Above the three arc chambers of a contactor sits its magnet. Something must roof the chambers so that arcs and hot gas do not reach it, while the moving parts still pass through.

Datum: contactor centre; x across the poles, y along them.

- It lies on the chambers' top face. Chambers: 14 × 38 mm at x = 0 and ±19.
- The housing round it is 76 × 63 mm inside. Four pads at (±19, ±29.5) hold it down and leave 1.1 mm of height.
- Passing through and moving 5.5 mm: two cheeks, 3.5 × 11 mm, at x = ±12; a rib between them, 22 × 4 mm; two fins, 2 × 21 mm, at x = ±11.3.
- Also through it: springs 8 mm across at x = ±28.5, and a plunger 3 × 8 mm at x = −35.
- It must insulate at 230 V, and should go in either way round.

4,000 a year.

The roof only has to be flat, insulating and able to stand arcs, in a space 1.1 mm high. Vulcanised fibre, 1 mm thick, suits this: it does not melt, and the gas it gives off under an arc helps to put the arc out. A steel-rule die cuts it from sheet, with rounded corners to suit the bent rule.

The outline is 75.4 × 62.4 mm, 0.3 mm inside the housing all round, so the walls locate it and no fixing is needed.

One stepped window follows the cheeks, rib and fins with about 0.7 mm of clearance. A plain rectangle round them all would open more of the chambers' roof. Notches 9.4 mm wide, cut in from both ends to x = ±23.8, pass the springs and the plunger.

Only one side has a plunger, but both notches are alike. The shield is symmetrical both ways, so it cannot be fitted wrongly.

The model, in CadQuery:

```python
"""Arc shield."""

import cadquery as cq

SHIELD_T = 1


def outline(points, r):
    """A polygon, anticlockwise, with round corners."""
    return cq.Sketch().polygon(points + points[:1]).vertices().fillet(r).reset()


def quartered(points):
    """An outline from its upper right quarter."""
    upper = points + [(-x, y) for x, y in reversed(points)]
    return upper + [(-x, -y) for x, y in upper]


SHIELD_OUTLINE = quartered([(23.8, 4.7), (37.7, 4.7), (37.7, 31.2)])
SHIELD_WINDOW = quartered([(14.4, 6.2), (13, 6.2), (13, 11.2), (9.6, 11.2), (9.6, 2.7)])

window = cq.Workplane("XY").placeSketch(outline(SHIELD_WINDOW, 0.5)).extrude(SHIELD_T)

result = (
    cq.Workplane("XY")
    .placeSketch(outline(SHIELD_OUTLINE, 2))
    .extrude(SHIELD_T)
    .cut(window)
)
```
